- When a garden robot runs into a tree, its outer shell shifts on its chassis. Two of these soften the end of that movement.
- Each sits on a fixed upright peg, 14 mm across, above a flat collar 25 mm across. The peg stands 7.5 mm above the collar.
- A round cup of 37 mm bore hangs from the shell around it, concentric at rest. It can move sideways 6 mm in any direction, then it meets the collar.
- The first 2.5 mm must be free, so that sensors notice the touch.
- Energy to absorb in the rest: 0.3 J each.
- It must stay on the peg without tools or glue.
- Outdoor air, -10 to 50 °C, several bumps an hour.
- 40,000 a year.

The push can come from anywhere, so the buffer is a plain ring. An outside diameter of 32 mm on the peg, in the 37 mm cup, leaves the 2.5 mm of free travel all round. The ring is cut 31.6 mm across, because it swells by about 0.4 mm when it is stretched over the peg. Cut at 32 mm, it would measure about 32.4 mm there, and only 2.3 mm would stay free.

After that, 3.5 mm remain before the cup meets the collar. The rubber between peg and cup is 9 mm thick, so it is squeezed by 39%, which rubber survives many times. Over a contact about 20 mm wide and 6 mm high, EPDM of 60 Shore A (about 4 MPa) stores roughly 4 × 120 × 3.5² / (2 × 9) = 330 N·mm, or 0.33 J. That just covers the 0.3 J, and it is to be tested, in the cold as well.

The bore is 13.3 mm. Stretched by 5% over the peg, the ring holds itself, and the peg's end stands 1.5 mm above it.

A flat ring can be cut from 6 mm sheet in one stroke, hole and rim together, so no rubber mould is needed. EPDM stands ozone and sun.

CAD program (build123d, mm):

```python
"""Bump buffer. A thick rubber ring, stretched by 5% over its peg."""

import math
from build123d import *

BUFFER_D = 32  # on the peg
BUFFER_T = 6
BUFFER_PEG = 14


def outline(points, axis="z", at=0):
    """A closed wire square to an axis, through (u, v) or (u, v, corner radius): x, y for z; x, z for y; y, z for x."""
    put = {"z": lambda p: Vector(p[0], p[1], at), "y": lambda p: Vector(p[0], at, p[1]), "x": lambda p: Vector(at, p[0], p[1])}[axis]
    turns = []
    for before, here, after in zip(points[-1:] + points[:-1], points, points[1:] + points[:1]):
        corner = put(here)
        if len(here) < 3 or not here[2]:
            turns.append([corner])
            continue
        a, b = (put(before) - corner).normalized(), (put(after) - corner).normalized()
        half = math.radians(a.get_angle(b)) / 2
        reach = here[2] / math.tan(half)
        turns.append([corner + a * reach, corner + (a + b).normalized() * (here[2] / math.sin(half) - here[2]), corner + b * reach])
    edges = []
    for turn, following in zip(turns, turns[1:] + turns[:1]):
        if len(turn) == 3:
            edges.append(Edge.make_three_point_arc(*turn))
        edges.append(Edge.make_line(turn[-1], following[0]))
    return Wire(edges)


def oblong(x0, x1, y0, y1, radius=0):
    return [(x0, y0, radius), (x1, y0, radius), (x1, y1, radius), (x0, y1, radius)]


def revolved(profile):
    """A piece of revolution from its half section."""
    with BuildPart() as piece:
        with BuildSketch(Plane.XZ):
            add(Face(outline(profile)))
        revolve(axis=Axis.Z)
    return piece.part


def buffer_bore():
    return BUFFER_PEG - 0.7


bore = buffer_bore()
outside = BUFFER_D - 0.4  # it swells by this much over the peg
thickness = BUFFER_T

result = revolved(oblong(bore / 2, outside / 2, 0, thickness))
```
